The shroud is the front disc of a centrifugal fan wheel. It takes air from a fixed inlet ring, turns it outward and ties the front ends of five blades together. Depths run back from the fan's support plate.
- Inlet ring: 279 mm outside at its end, 82.5 mm deep. It must enter the shroud by about 3 mm with 2 to 3 mm of radial gap.
- Blades: hollow, of 1.2 mm aluminium 5083, 72° apart, with tails at 437 mm diameter. Each has three tongues 7 mm wide, at radii of 187, 194 and 215 mm and angles of 48.3°, 43.4° and 57.9°, counterclockwise seen from the inlet.
- Each blade pulls outward on the shroud with about 1.1 kN at 2,750 rpm.
- The air should slow between turning walls after it leaves the blades.
- Condensate inside the blades needs a way out.
- The bay is 505 mm square.
- 4,000 a year.

Air enters along the axis and has to leave outward, so the shroud starts parallel to the axis, bends at 48 mm radius and runs out as a shallow cone. Folding can't make that double curve. I draw it from a round blank of 2 mm aluminium 5083, which welds to the blades.

The eye has a 284 mm bore and begins 79.5 mm deep. That gives the ring 3 mm of overlap and 2.6 mm of gap.

The rim is 452 mm in diameter, 7.5 mm beyond the blade tails all round, so that the air slows between turning walls. The rim's own hoop stress is 2,660 × (288 × 0.226)² = 11 MPa. The stress where the blades pull is higher and is to be tested.

Fifteen slots of 10 x 3 mm take the tongues. They leave each tongue 3 mm of play along and 1.8 mm across, so the welding jig places the blades. The slots are pierced after drawing, because the draw would distort them. One 3 mm hole per blade drains its hollow, but only in part. The hole lies at 203 mm radius, and at speed the water is thrown into the tail at 218 mm. Alone, it would leave in what gathers in the last 14 mm, which can unbalance the wheel. The shroud has no room for a hole at the tail: between there and the nearest slot the hollow is less than 3 mm wide, so the hole would run under the blade's skins. I therefore ask the blade's designer for a 3 mm hole in each blade's outer skin too, 8 mm from the tail and 8 mm from the shroud. With it, less than 0.1 g of water stays in a blade at speed. The blades still lack this hole and need it before the wheel is made.

The part in CadQuery (millimetres):

```python
"""Shroud."""

import math
import cadquery as cq

PLATE = 500
BLADES = 5
SHROUD_T = 2
SHROUD_D = 452
BACK_Z = 272
SHROUD, SHROUD_R = [(142, 79.5), (142, 117), (230, 141)], 48
FOIL, FOIL_FLAT = [(330, -28), (3.6, 150), (60, 32), (185, 42)], 2  # hollow aerofoil from its tail: radius, angle
BLADE_PLANE = cq.Plane((95, -164.5, BACK_Z), xDir=(1, 0, 0.065), normal=(0.065, -0.21, -1)).rotated((0, 0, -65))
TONGUES = (58, 277, 333)
SLOT = (10, 3)
DRAIN_AT, DRAIN_D = (125, -160), 3


def room(depth):
    """The room above the shroud, let into the sheet by depth."""
    (throat, low), (_, corner), (end_r, end_z) = SHROUD
    slope = math.atan2(end_z - corner, end_r - throat)
    bend_x = throat + SHROUD_R
    bend_z = corner - SHROUD_R * math.tan((math.pi / 2 - slope) / 2)
    r = SHROUD_R - depth
    x, z = bend_x - r * math.sin(slope), bend_z + r * math.cos(slope)
    rim = SHROUD_D / 2
    return (
        cq.Workplane("XZ")
        .moveTo(0, low)
        .lineTo(bend_x - r, low)
        .lineTo(bend_x - r, bend_z)
        .tangentArcPoint((x, z), relative=False)
        .lineTo(rim, z + (rim - x) * math.tan(slope))
        .lineTo(rim, BACK_Z)
        .lineTo(0, BACK_Z)
        .close()
        .revolve(360, (0, 0, 0), (0, 1, 0))
    )


def toward(angle):
    return cq.Vector(math.cos(math.radians(angle)), math.sin(math.radians(angle)), 0)


def aerofoil():
    """The middle line of the blade's skin."""
    at, way = cq.Vector(0, 0, 0), 0
    edges = []
    for radius, angle in FOIL:
        chord = 2 * radius * math.sin(math.radians(abs(angle) / 2))
        bend = at + toward(way + angle / 2) * chord
        edges.append(cq.Edge.makeTangentArc(at, toward(way), bend))
        way += angle
        at = bend + toward(way) * FOIL_FLAT
        edges.append(cq.Edge.makeLine(bend, at))
    return cq.Wire.assembleEdges(edges)


def tongue_places():
    """Where each tongue passes the shroud: x, y and the heading of the skin."""
    skin = aerofoil().moved(BLADE_PLANE.location)
    space = room(SHROUD_T / 2).val()
    places = []
    for length in TONGUES:
        ends = []
        for step in (0, 1):
            start = skin.positionAt((length + step) / skin.Length())
            line = cq.Edge.makeLine(start, start + BLADE_PLANE.zDir * PLATE)
            ends.append(min((v.Center() for v in line.intersect(space).Vertices()), key=lambda p: p.z))
        a, b = ends
        places.append((a.x, a.y, math.degrees(math.atan2(b.y - a.y, b.x - a.x))))
    return places


def shroud_piercings():
    one = cq.Workplane("XY").center(*DRAIN_AT).circle(DRAIN_D / 2).extrude(BACK_Z)
    for x, y, heading in tongue_places():
        one = one.union(cq.Workplane("XY").center(x, y).slot2D(*SLOT, heading).extrude(BACK_Z))
    return one


part = room(SHROUD_T).cut(room(0))
piercings = shroud_piercings()
for i in range(BLADES):
    part = part.cut(piercings.rotate((0, 0, 0), (0, 0, 1), i * 360 / BLADES))

result = part
```
